This part turns a rover's camera head and lets two 3 mm cables pass down its middle, twisting through 340°. Heights are from the deck: bearings 15 x 24 x 5 lie at -3 to 2 mm and 132.5 to 137.5 mm, a seal for a 17 mm shaft at 138 to 145, a gear with a 15 mm bore ends at -24.4 and has an M4 set screw at -19.9, and at 152 the head's plate rests, with a 31.1 mm centring bore that reaches 1.5 mm below that level and four M3 screws on a 23 mm circle; a 12 mm rubber cable bush comes down through the plate and must seal at least 4 mm deep. The part is dropped in from above, the gear follows from below and gives up to 1.4 N m, jolts put 20 N on the head at 207 mm, and one goes into each of ten rovers a year.

The cables want a hollow shaft and the bearings allow 15 mm, so I bore 10 mm and keep a 2.5 mm wall. The jolt bends it with 20 N × 72 mm = 1.4 N m above the upper bearing, about 5 MPa. Aluminium 6061-T6 is strong enough, and it is light at the top of a mast.

It is turned in one piece, 177.4 mm long. The journal is one diameter from the foot to the upper bearing, so it slides down through both. A 17 mm collar then rests on the upper inner ring and serves as the seal's track. Bare aluminium is too soft for that: dust caught under the lip would wear a groove and let water in. So I have the collar hard anodised 0.03 mm thick and then lightly polished. Half of that layer grows outward, so the collar is turned to 16.97 mm to finish at 17 mm. The journal, which has only 0.02 mm of play in the bearings, and the M3 threads are masked, so that the spindle still slides through and the screws still go in. The gear, set from below, keeps it from lifting.

The flange is 31 mm across and 5 mm thick, centres the plate and is tapped for its screws. Its mouth is opened to 12 mm over those 5 mm. The bush seals there, below the joint between plate and flange, so water in that joint can't reach the bore.

A 0.5 mm flat takes the gear's set screw.

The part in build123d (millimetres):

```python
"""Pan spindle."""

import math
from build123d import *

LID_T = 3
SLIP = 0.04
MAST_H = 141
PAN_BEARING = (15, 24, 5, 17.9)  # 6802-2RS
PAN_SEAL = (17, 28, 7)  # DIN 3760
MAST_CAP_T = 4
TOP_BEARING_Z = MAST_CAP_T - PAN_SEAL[2] - 0.5 - PAN_BEARING[2]  # the upper bearing's underside, from the mast's top at MAST_H
SPINDLE_BORE, SPINDLE_FLANGE_D, SPINDLE_FLANGE_T, SPINDLE_PCD = 10, 31, 5, 23
SPINDLE_FLAT = (6, 0.5)  # width and depth
SPINDLE_FLANGE_Z = MAST_H + MAST_CAP_T + 2
CABLE_BUSH_D = 12
HORN_TOP = 17.6
SPACER_L = 30
GEAR_HUB = (24, 9)
SERVO_DROP = LID_T + SPACER_L
GEAR_Z = HORN_TOP - SERVO_DROP


def outline(corners, plane=Plane.XZ):
    """A face through corners, which may be rounded or chamfered."""
    with BuildSketch(plane) as sketch:
        Polygon(*[c[:2] for c in corners], align=None)
        for u, v, size in (c for c in corners if len(c) == 3):
            corner = sketch.vertices().sort_by_distance((u, v, 0))[0]
            if size > 0:
                fillet(corner, size)
            else:
                chamfer(corner, -size)
    return sketch.sketch


def bolt_circle(pcd, count, start=45):
    return [(pcd / 2 * math.cos(a), pcd / 2 * math.sin(a)) for a in (math.radians(start + 360 * k / count) for k in range(count))]


def spindle_section():
    """Finished sizes. The collar is hard anodised 0.03 thick and polished, as the seal's track; journal and M3 threads are masked."""
    bore, journal, collar, flange = SPINDLE_BORE / 2, (PAN_BEARING[0] - SLIP / 2) / 2, PAN_SEAL[0] / 2, SPINDLE_FLANGE_D / 2
    foot, seat, top = GEAR_Z - GEAR_HUB[1] - 1, MAST_H + TOP_BEARING_Z + PAN_BEARING[2], SPINDLE_FLANGE_Z + SPINDLE_FLANGE_T
    return [(bore, foot, -0.5), (journal, foot, -0.5), (journal, seat), (collar, seat, -0.3), (collar, SPINDLE_FLANGE_Z),
            (flange, SPINDLE_FLANGE_Z, -0.3), (flange, top, -0.5), (CABLE_BUSH_D / 2, top, -0.5), (CABLE_BUSH_D / 2, SPINDLE_FLANGE_Z), (bore, SPINDLE_FLANGE_Z, -0.5)]


with BuildPart() as spindle:
    revolve(outline(spindle_section()), Axis.Z)
    with Locations(*bolt_circle(SPINDLE_PCD, 4)):
        Hole(1.5)  # M3
    with Locations((PAN_BEARING[0] / 2, 0, GEAR_Z - GEAR_HUB[1] / 2)):
        Box(2 * SPINDLE_FLAT[1], PAN_BEARING[0], SPINDLE_FLAT[0], mode=Mode.SUBTRACT)  # flat for the set screw

result = spindle.part
```
